The air box over an air shower's cabin is closed by a screwed lid. Along its two long walls the box has lips 30 mm wide for the lid; along its two ends it has none. This part carries the lid there.

- Fits between the lips, 730 mm apart, against the inner face of an end wall 1.5 mm thick.
- The wall's top is 3 mm below the level of the lips' upper face, which the part must continue.
- Three pressed-in nuts, 8.7 mm across, stand 2 mm proud of the wall's inner face, at the middle and 230 mm to each side. Their centres are 21 mm below the lips' upper face.
- Three lid screws, M5, at the middle and 320 mm to each side, 15 mm from the wall's outer face. Each needs a pressed-in standoff (hole 7.1 mm).
- Sealing tape 10 mm wide lies inside the screws, from 19.5 to 29.5 mm off the wall's outer face.
- Air at up to 900 Pa lifts the lid: about 50 N a screw.
- Clean air touches it. Yearly need: 400.

The part is a plain angle, laser cut and folded from 1.5 mm 304 stainless and welded in.

Its shelf is 28.5 mm wide. With the 1.5 mm wall that reaches 30 mm, just past the inner edge of the tape, so the seal runs on from the side lips without a step. The other leg is 15 mm deep, and ends 1.65 mm above the wall's nuts. As the wall stops 3 mm below the shelf's top, 12 mm of the leg lies flat on it for the welds.

The length is 729.6 mm, 0.2 mm short at each end, so it drops in between the lips. These gaps and the seam along the wall open outside the tape, so they are filled with sealant after welding.

A screw pulls with 50 N about 12 mm from the upright leg. Even if only 30 mm of shelf resisted, 600 N mm over 11 mm³ is some 55 MPa, so the sheet needs no rib.

The part in FreeCAD (millimetres):

```python
"""Roof box ledge. Carries the lid along an end of the roof box.

y = 0 is the end wall's inner face, 1.5 mm in from its outer face; z = 0 is the level of the lips' upper face.
"""

import math

import FreeCAD as App
import Part
from FreeCAD import Vector

DOORWAY_W = 800
PANEL = 1.5
INNER_X = DOORWAY_W / 2
CORNER_GAP = 0.2  # between each end of the ledge and the lip beside it
DECK_RIM = 20
STANDOFF_D = 7.1
ROOF_BOX_W = 790
ROOF_BOX_LIP = 30
LID_SCREW_INSET = 80

half_length = ROOF_BOX_W / 2 - ROOF_BOX_LIP - CORNER_GAP
width = ROOF_BOX_LIP - PANEL
height = DECK_RIM - 5
inside_r = PANEL
outside_r = inside_r + PANEL


def point(y, z):
    """A point of the section, on the ledge's low x end."""
    return Vector(-half_length, y, z)


def bend(r):
    """The middle of the bend's arc of radius r."""
    d = outside_r - r * math.sqrt(0.5)
    return point(d, -d)


section = Part.Wire([
    Part.LineSegment(point(width, 0), point(outside_r, 0)).toShape(),
    Part.Arc(point(outside_r, 0), bend(outside_r), point(0, -outside_r)).toShape(),
    Part.LineSegment(point(0, -outside_r), point(0, -height)).toShape(),
    Part.LineSegment(point(0, -height), point(PANEL, -height)).toShape(),
    Part.LineSegment(point(PANEL, -height), point(PANEL, -outside_r)).toShape(),
    Part.Arc(point(PANEL, -outside_r), bend(inside_r), point(outside_r, -PANEL)).toShape(),
    Part.LineSegment(point(outside_r, -PANEL), point(width, -PANEL)).toShape(),
    Part.LineSegment(point(width, -PANEL), point(width, 0)).toShape(),
])
ledge = Part.Face(section).extrude(Vector(2 * half_length, 0, 0))

for k in (-1, 0, 1):
    spot = Vector(k * (INNER_X - LID_SCREW_INSET), ROOF_BOX_LIP / 2 - PANEL, -2 * PANEL)
    ledge = ledge.cut(Part.makeCylinder(STANDOFF_D / 2, 3 * PANEL, spot))

result = ledge
Part.show(result)
```
